This rear shell covers a toy robot's left leg, which rocks 6.6° each way about a hip rod; 100,000 are needed yearly. Taking the rod's axis at the robot's middle as datum, an upright lever inside the leg has three ears, 2 mm thick, with 5.6 mm holes, the lower two slotted upright, at 40.7, 44.1 and 52.6 mm out and 26, 52 and 116 mm down; the front shell's bosses meet them from ahead and take 2.6 × 8 screws. A second link swings 16 mm behind the lever. Its 8.6 mm hub, level with the rod and 22.2 to 34.2 mm out, stays put while the leg rocks, as does its own 5 mm rod, which ends 36.5 mm out and has a 9 mm clip at 34.4 to 35.1 mm; 8.4 mm bosses, which carry both axes, end 21.9 mm out. The pelvis's flank is 19.3 mm out, and the ankle pin lies 145 mm down and 43.5 mm out. A child may grip the leg and force it.

The shell should stiffen the lever and hide it, yet clear everything that doesn't rock with it. It is ABS, 1.5 mm thick, open to the front and at both ends, and up to 26 mm deep, so that the second link swings inside.

Three screw tubes end in 5.4 mm noses, 1 mm long, that enter the lever's ears. The screws clamp each ear between this shell and the front one, so the leg moves with the lever and needs no other fixing.

The inner side of the thigh is flat, 20.3 mm out, which leaves 1 mm to the pelvis. At the top the wall is cut away to 3.7 mm beyond that flat, because the bosses and the hub would be in the way. As the leg rocks, the cut's floor rises 1.8 mm at the hub, and 1.1 mm still remains.

The second link's rod sets the thigh's width at the top. With the foot fully forward, the rod's end, 36.5 mm out, comes beside the outer wall behind, close to the top edge. With a half width of 11.6 mm in the top row of `LEG`, the wall's inside would be only 36.3 mm out there, and they would overlap by about 0.2 mm. The row therefore has 12.9 mm, which puts the wall about 1 mm further out there and leaves 0.8 mm. The front shell's designer is asked for the same 12.9 mm, so that the two walls meet at the seam.

The model, in build123d:

```python
"""Left leg back. Heights are from the floor, +x is the robot's left and -y its front; the brief's datum, the rod's axis at the robot's middle, lies at (0, -6, 184)."""

import math
from bisect import bisect
from functools import cache, partial
from itertools import accumulate
from build123d import *

ARC = "arc"  # in place of a corner radius: an arc runs through this point, from the one before to the next
WALL = 1.5
SHELL_DRAFT, END_DRAFT, RIB_DRAFT = 2, 1, 0.6
PARTING = -1.2  # the mould's parting runs this deep inside a shell's wall
LIP_IN, LIP_HIGH, LIP_PLAY = 0.8, 1, 0.1  # a lip on each front shell, so far inside its skin, laps into the back shell; its stretches are boxes (x from, to, z from, to)
PILOT_D, PILOT_DEPTH, CLEAR_D = 2.05, 7.6, 2.9
BOSS_D, WELL_D, TUBE_D, WELL_FLOOR, SPIGOT = 5.4, 5.6, 8.2, 1.8, 1
LEG_Y = -6
KNEE_Z = 103
ANKLE_Z = 39
ANKLE_X = 43.5
LEG = [(29, 18.5, 17, 25, 43.5), (46, 21, 19.5, 25, 43.5), (60, 24, 21.5, 25.5, 43), (75, 25.5, 22.5, 26, 42.5), (90, 23.5, 22, 25, 41), (100, 20.5, 20.5, 23, 39.5),
       (114, 20, 22.5, 22.5, 38.5), (135, 20.6, 24.5, 23, 36.8), (155, 19.3, 24, 24.5, 34), (172, 14.6, 20.3, 25, 30.4), (186, 12.9, 15, 25.5, 29.3)]  # wide enough at the top for the end of the rear link's rod; the front shell needs the same rows
LEG_FULLNESS, LEG_SKEW, THIGH_FLAT, THIGH_LEDGE, THIGH_NOTCH = 2.5, 4, 20.3, 142, 177
THIGH_NOTCH_DEEP = (2.7, 3.7)  # in the front shell, and in the back one, which passes the rear link's hub
KNEE_X, KNEE_HALF, KNEE_R, ANKLE_HALF, ANKLE_R = 39.3, 23.3, 11.4, 25.8, 14
KNEE_PLATE = [(29.5, 123.5, 1), (53.5, 126, 1), (57.5, 112), (57, 101, 3), (42, 96, 25), (26, 98.5, 8), (21.5, 102, 2), (22.5, 107)]
THIGH_PLATE = [(38, 172), (46.5, 169.5), (55, 155, 40), (61, 135), (57.5, 129), (38, 129)]
KNEE_HIGH, THIGH_DISC = 3, (55.5, 147.5)
SEAM_TAB, TAB_HIGH = (10, 30, 57, 69), 1.2  # on the shin's inner side the front shell's whole wall laps into the back one
LEG_LIPS = [(10, 30, 71, 90), (55, 75, 54, 90), (10, 75, 116, 128)]
LEVER_X = 26.8
LEVER_CRANK = (176, 50)
EAR_OUT = 11.5
LEG_SCREW_Z = (158, 132, 68)
FRONT, BACK = -1, 1  # the two sides of a shell's seam, along y


def box_outline(u0, u1, v0, v1, radius=0):
    return [(u0, v0, radius), (u1, v0, radius), (u1, v1, radius), (u0, v1, radius)]


def shifted(points, by, closed=True):
    """A line of points (u, v, corner radius) moved to its right."""
    flat, out = [Vector(*p[:2]) for p in points], []
    for k, p in enumerate(flat):
        a, b = (p - flat[k - 1]).normalized(), (flat[(k + 1) % len(flat)] - p).normalized()
        a, b = (b if not closed and k == 0 else a), (a if not closed and k == len(flat) - 1 else b)
        spot = p + Vector(a.Y + b.Y, -a.X - b.X) * (by / (1 + a.dot(b)))
        radius = points[k][2] if len(points[k]) > 2 else 0
        out.append((spot.X, spot.Y, radius if radius in (0, ARC) else max(radius + by * math.copysign(1, a.cross(b).Z), 0.2)))
    return out


def grown(points, by):
    area = sum(a[0] * b[1] - a[1] * b[0] for a, b in zip(points, points[1:] + points[:1]))
    return shifted(points if area > 0 else points[::-1], by)


def outline(points, plane=Plane.XY):
    """A closed wire through points (u, v, corner radius)."""
    flat, runs = [plane.from_local_coords((p[0], p[1], 0)) for p in points], []
    for k, p in enumerate(flat):
        before, after, radius = flat[k - 1], flat[(k + 1) % len(flat)], (*points[k], 0)[2]
        if radius in (0, ARC):
            runs.append((before, p, after) if radius else (p,))
            continue
        half = math.radians((before - p).get_angle(after - p)) / 2
        run = min(radius / math.tan(half), 0.48 * (before - p).length, 0.48 * (after - p).length)
        a, b = (before - p).normalized(), (after - p).normalized()
        runs.append((p + a * run, p + (a + b).normalized() * (run * (1 - math.sin(half)) / math.cos(half)), p + b * run))
    edges = []
    for run, following in zip(runs, runs[1:] + runs[:1]):
        if len(run) == 3:
            edges.append(Edge.make_three_point_arc(*run))
        if (following[0] - run[-1]).length > 1e-6:
            edges.append(Edge.make_line(run[-1], following[0]))
    return Wire(edges)


def sheet(axis, at):
    """The plane square to an axis; its u, v are y, z for "x", x, z for "y" and x, y for "z"."""
    return {"x": Plane.YZ.offset(at), "y": Plane.XZ.offset(-at), "z": Plane.XY.offset(at)}[axis]


def prism(points, axis, start, end, draft=0.0, true_at=None):
    """An outline drawn out along an axis. It narrows from start to end by the draft, and has its given size at true_at."""
    true_at, slope = start if true_at is None else true_at, math.copysign(math.tan(math.radians(draft)), (end - start) * draft)
    wires = [outline(grown(points, (true_at - at) * slope), sheet(axis, at)) for at in (start, end)]
    if not draft:
        return Solid.extrude(Face(wires[0]), sheet(axis, end).origin - sheet(axis, start).origin)
    return Solid.make_loft(wires, ruled=True)


def fused(shapes):
    return shapes[0].fuse(*shapes[1:]) if len(shapes) > 1 else shapes[0]


def turned(profile, origin=(0, 0, 0), axis=(0, 0, 1), seam=None, angle=360):
    """A profile of (radius, height, corner radius) revolved about an axis."""
    axis = Vector(axis).normalized()
    seam = Vector(seam) if seam else Plane(origin, z_dir=axis).x_dir
    return Solid.revolve(Face(outline(profile, Plane(origin, x_dir=seam, z_dir=seam.cross(axis)))), angle, Axis(origin, axis))


def beyond(side, y=0.0):
    """All that lies on one side of a seam."""
    return Solid.make_box(400, 200, 600, Plane((-200, y - 200 * (side < 0), -100)))


def smooth(rows, count):
    """Rows at even steps, on curves that pass through the given ones without overshoot."""
    steps = [math.hypot(b[0] - a[0], max(abs(v - u) for u, v in zip(a[1:], b[1:]))) for a, b in zip(rows, rows[1:])]
    rates = [[(v - u) / h for u, v in zip(a, b)] for a, b, h in zip(rows, rows[1:], steps)]
    slopes = [rates[0], *([2 * p * q / (p + q) if p * q > 0 else 0 for p, q in zip(a, b)] for a, b in zip(rates, rates[1:])), rates[-1]]
    out = []
    for i in range(count):
        s, k = i * sum(steps) / (count - 1), 0
        while k < len(steps) - 1 and s > steps[k]:
            s, k = s - steps[k], k + 1
        t, h = s / steps[k], steps[k]
        out.append([(1 + 2 * t) * (1 - t) ** 2 * a + t * (1 - t) ** 2 * h * p + t * t * (3 - 2 * t) * b + t * t * (t - 1) * h * q
                    for a, b, p, q in zip(rows[k], rows[k + 1], slopes[k], slopes[k + 1])])
    return out


def offset_rows(rows, by):
    """Rows (z, half width, front, back, centre) of the surface that lies so far outside."""
    out = []
    for k, row in enumerate(rows):
        a, b = rows[max(k - 1, 0)], rows[min(k + 1, len(rows) - 1)]
        slopes = [(b[i] - a[i]) / (b[0] - a[0]) for i in (1, 2, 3)]
        mean = sum(slopes) / 3
        rise = -by * mean / math.hypot(1, mean)
        out.append((row[0] + rise, *(r + by * math.hypot(1, s) + s * rise for r, s in zip(row[1:4], slopes)), row[4]))
    return out


def arch(x, y, z, half, depth, fullness, lean=0.0, skew=0.0, tilt=0.0):
    """Half a section, from x + half round to x - half. Fullness 2 is an ellipse; its flanks lean in for draft, and its crown lies skew to the side."""
    lean = min(lean * abs(depth), 0.5 * half)
    turns = [k * math.pi / 200 for k in range(201)]
    rises = [math.sin(t) ** (2 / fullness) if 0 < k < 200 else 0 for k, t in enumerate(turns)]
    fine = [Vector(x + (half - lean * r) * math.copysign(abs(math.cos(t)) ** (2 / fullness), math.cos(t)) + skew * r ** 4, y + depth * r, z + tilt * abs(depth) * r) for t, r in zip(turns, rises)]
    run = [0, *accumulate((b - a).length for a, b in zip(fine, fine[1:]))]
    spots = [(bisect(run, s := run[-1] * k / 12) - 1, s) for k in range(1, 12)]
    points = [fine[0], *(fine[i] + (fine[i + 1] - fine[i]) * ((s - run[i]) / (run[i + 1] - run[i])) for i, s in spots), fine[-1]]
    ways = [Vector(-lean, way * depth, way * tilt * abs(depth)).normalized() * (run[-1] / 12) for way in (1, -1)]
    return Edge.make_spline(points, ways, parameters=list(range(13)), scale=False)


@cache
def half_body(rows, side, by=0.0, fullness=2.5, y=0.0, skew=0.0, ends=(0, 0), count=16):
    """One side of a sculpted body, lofted through rows (z, half width, front, back, centre x) and grown by so much. It reaches a little past its seam.
    y: the seam, or the seam as a function of z. ends: how far its bottom and top are moved out. With count=0 the rows are joined by straight flanks."""
    rows, seam, arches = [(*r, 0)[:5] for r in rows], y if callable(y) else lambda z: y, []
    past = (1.6 if callable(y) else 1) - 0.2 * by
    flank = shifted([(r[1], r[0]) for r in rows], by, False)
    laid = offset_rows(smooth(rows, count), by) if count else [(z, *(v + half - r[1] for v in r[1:4]), r[4]) for r, (half, z, _) in zip(rows, flank)]
    for k, near, move in ((0, 1, -ends[0]), (-1, -2, ends[1])):
        if move:
            share = (rows[k][0] + move - laid[k][0]) / (laid[near][0] - laid[k][0])
            laid[k] = [u + (v - u) * share for u, v in zip(laid[k], laid[near])]
    for z, half, front, back, x in laid:
        tilt = math.tan(math.radians(END_DRAFT)) * (1 - 2 * (z - laid[0][0]) / (laid[-1][0] - laid[0][0]))
        depth = side * ((back if side > 0 else front) + past)
        arches.append(arch(x, seam(z) - side * past, z, half, depth, fullness, math.tan(math.radians(SHELL_DRAFT)), skew, tilt))
    chords = [Edge.make_line(edge @ 1, edge @ 0) for edge in arches]
    if callable(y):
        return Solid.make_loft([Wire(pair) for pair in zip(arches, chords)])
    skin = Shell.make_loft([Wire([edge]) for edge in arches], ruled=not count)
    rims = [edge for edge in skin.edges() if abs((edge @ 0.5).Y - y + side * past) < 0.01]
    return Solid(Shell([*skin.faces(), *(Face(Wire([arches[k], chords[k]])) for k in (0, -1)), Face(Wire([*rims, chords[0], chords[-1]]))])).fix()


def seam_strips(skin, outer, inner, stretches, y, start, end, wider=0.0):
    """What lies between two offsets of a skin on its seam, drawn out along y. skin: the body, as a function of its offset."""
    plane = Face.make_rect(800, 800, sheet("y", y))
    band = (skin(outer) & plane) - (skin(inner) & plane)
    faces = [face for box in stretches for face in (band & Face(outline(grown(box_outline(*box), wider), sheet("y", y)))).faces()]
    return [Solid.extrude(Pos(0, start) * face, (0, end - start, 0)) for face in faces]


def laps(skin, side, stretches, y=0.0):
    """The lips of a front shell, or the rebates that take them in a back shell. skin: the body, as a function of side and offset."""
    if side == FRONT:
        return seam_strips(partial(skin, side), -LIP_IN, 0.05 - WALL, stretches, y, -0.3, LIP_HIGH)
    return seam_strips(partial(skin, side), LIP_PLAY - LIP_IN, -WALL - 0.2, stretches, y, -0.3, LIP_HIGH + LIP_PLAY, 3 * LIP_PLAY)


LAP = {FRONT: Mode.ADD, BACK: Mode.SUBTRACT}


def screw_tube(at, way=(0, 1, 0), reach=62, nose=False):
    """The tube in which a screw's head sits, and its hollow. Its socket takes the tip of the other half's boss; a nose enters a lever's ear instead."""
    wider = reach * math.tan(math.radians(RIB_DRAFT))
    tip = [(0, 0), (BOSS_D / 2, 0), (BOSS_D / 2, SPIGOT), (TUBE_D / 2, SPIGOT)] if nose else [(0, -SPIGOT), (TUBE_D / 2, -SPIGOT)]
    socket = [(0, -2), (CLEAR_D / 2, -2)] if nose else [(0, -2), (WELL_D / 2, -2), (WELL_D / 2, 0), (CLEAR_D / 2, 0)]
    floor = WELL_FLOOR + 0.4 * nose
    return (turned([*tip, (TUBE_D / 2 + wider, reach), (0, reach)], at, way),
            turned([*socket, (CLEAR_D / 2, floor), (WELL_D / 2, floor), (WELL_D / 2 + wider, reach + 2), (0, reach + 2)], at, way))


def screw_boss(at, way=(0, 1, 0), reach=30, shoulder=False, tall=False):
    """The boss that a screw cuts its thread in, and its pilot hole. One with a shoulder, for a lever's ear, is stouter; that and a tall one are cored deeper."""
    wider, root, deep = reach * math.tan(math.radians(RIB_DRAFT)), BOSS_D / 2 + 0.5 * shoulder, PILOT_DEPTH + 11 * (shoulder or tall)
    step = [(BOSS_D / 2, -SPIGOT), (root, -SPIGOT)] * shoulder
    return (turned([(0, 0), (BOSS_D / 2 - 0.3, 0), (BOSS_D / 2, -0.4), *step, (root + wider, -reach), (0, -reach)], at, way),
            turned([(0, 0.5), (PILOT_D / 2 + 0.5, 0.5), (PILOT_D / 2, -0.4), (PILOT_D / 2 - deep / 105, -deep), (0, -deep)], at, way))


def screw_mounts(places, side, **kind):
    """Bosses in a front half or tubes in a back half: all their solids, and all their hollows."""
    return zip(*((screw_boss if side == FRONT else screw_tube)(at, **kind) for at in places))


def disc(centre, way, radius, high, by=0.0, sunk=0.25, dome=0.0, side=BACK):
    """A bevelled styling disc with a sunk middle; its face lies so high above centre. Shrunk by so much, it is the room inside."""
    r, face = radius + by, high + by
    rim = [(0, by), (r, by), (r - 0.1, face - 0.3 * radius), (r - 0.22 * radius, face - 0.14)]
    middle = [(0.58 * r, face), (0.52 * r, face - sunk)] + ([(0.3 * r, face - sunk + 0.67 * dome, ARC)] if dome else []) + [(0, face - sunk + (dome or 0.2))]
    return turned(rim + ([(0, face + 0.15)] if by else middle), centre, way, None if abs(Vector(way).Y) else (0, -side, 0))


def lever_x(z):
    """The lever and the rear link are cranked outward from the hip to the ankle."""
    return LEVER_X + (ANKLE_X - LEVER_X) * min(max((LEVER_CRANK[0] - z) / (LEVER_CRANK[0] - LEVER_CRANK[1]), 0), 1)


LEG_SCREWS = [(lever_x(z) + EAR_OUT, LEG_Y, z) for z in LEG_SCREW_Z]


def leg_skin(side, by):
    return half_body(tuple(LEG), side, by, LEG_FULLNESS, LEG_Y, LEG_SKEW * (side == FRONT), (-min(by, 0),) * 2, 20)


LEG_DISCS = [(x, z, half, r, way) for x, z, half, r in ((KNEE_X, KNEE_Z, KNEE_HALF, KNEE_R), (ANKLE_X, ANKLE_Z, ANKLE_HALF, ANKLE_R)) for way in (1, -1)]


def leg_discs(side, by):
    return [disc((x + way * 14, LEG_Y, z), (way, 0, 0), r, half - 14, by, dome=0.9, side=side) for x, z, half, r, way in LEG_DISCS]


@cache
def leg_body(side, by):
    """The leg with its knee and ankle discs and the plate on the thigh; the thigh is flat where it passes the pelvis."""
    discs = leg_discs(side, by)
    plate = Solid.make_loft([outline(grown(THIGH_PLATE, by - inset), sheet("y", LEG_Y + side * depth)) for depth, inset in ((-0.5, 0), (9 + by / 3, 0.3), (12.5 + by, 2.6))], ruled=True)
    deep = THIGH_NOTCH_DEEP[side == BACK]
    notch = [] if by else [(THIGH_FLAT, THIGH_NOTCH), (THIGH_FLAT + deep, THIGH_NOTCH)]
    flat = [(5, THIGH_LEDGE - 6.5), (THIGH_FLAT, THIGH_LEDGE), *notch, (THIGH_FLAT + deep * bool(notch), 195), (5, 195)]
    if side == FRONT:
        discs.append(leg_skin(FRONT, KNEE_HIGH + by) & prism(grown(KNEE_PLATE, by), "y", LEG_Y - 2, -36, 3, -22))
    return fused([leg_skin(side, by), *discs, plate]) - prism(grown(flat, -by), "y", LEG_Y - 3 * side, LEG_Y + 30 * side, -RIB_DRAFT, LEG_Y)


@cache
def leg_core(side):
    return leg_body(side, PARTING) + beyond(-side, LEG_Y + 0.5 * side)


@cache
def leg_laps(side):
    """Lips or rebates, and the tab on the shin or its notch."""
    skin = partial(leg_skin, side)
    tab = seam_strips(skin, -0.05, 0.05 - WALL, [SEAM_TAB], LEG_Y, -0.3, TAB_HIGH) if side == FRONT else seam_strips(skin, 1, -WALL - 0.2, [SEAM_TAB], LEG_Y, -0.3, TAB_HIGH + 2 * LIP_PLAY, 3 * LIP_PLAY)
    return laps(leg_skin, side, LEG_LIPS, LEG_Y) + tab


def ankle_opening(side):
    """Carries the leg's hollow on down between the ankle discs."""
    return Solid.extrude(leg_skin(side, -WALL).faces().sort_by(Axis.Z)[0], (0, 0, -4))


def leg_half(side):
    bosses, holes = screw_mounts(LEG_SCREWS, side, reach=32, **{"shoulder" if side == FRONT else "nose": True})
    with BuildPart() as half:
        add(leg_body(side, 0))
        add(disc((THIGH_DISC[0], LEG_Y, THIGH_DISC[1]), (0.96, 0, 0.28), 6, 2.8, side=side))
        add(leg_body(side, -WALL), mode=Mode.SUBTRACT)
        add(ankle_opening(side), mode=Mode.SUBTRACT)
        add(beyond(side, LEG_Y), mode=Mode.INTERSECT)
        add(fused(list(bosses)) & leg_core(side))
        add(list(holes), mode=Mode.SUBTRACT)
        add(leg_laps(side), mode=LAP[side])
    return half.part


@cache
def make_left_leg_back():
    return leg_half(BACK)


result = make_left_leg_back()
```
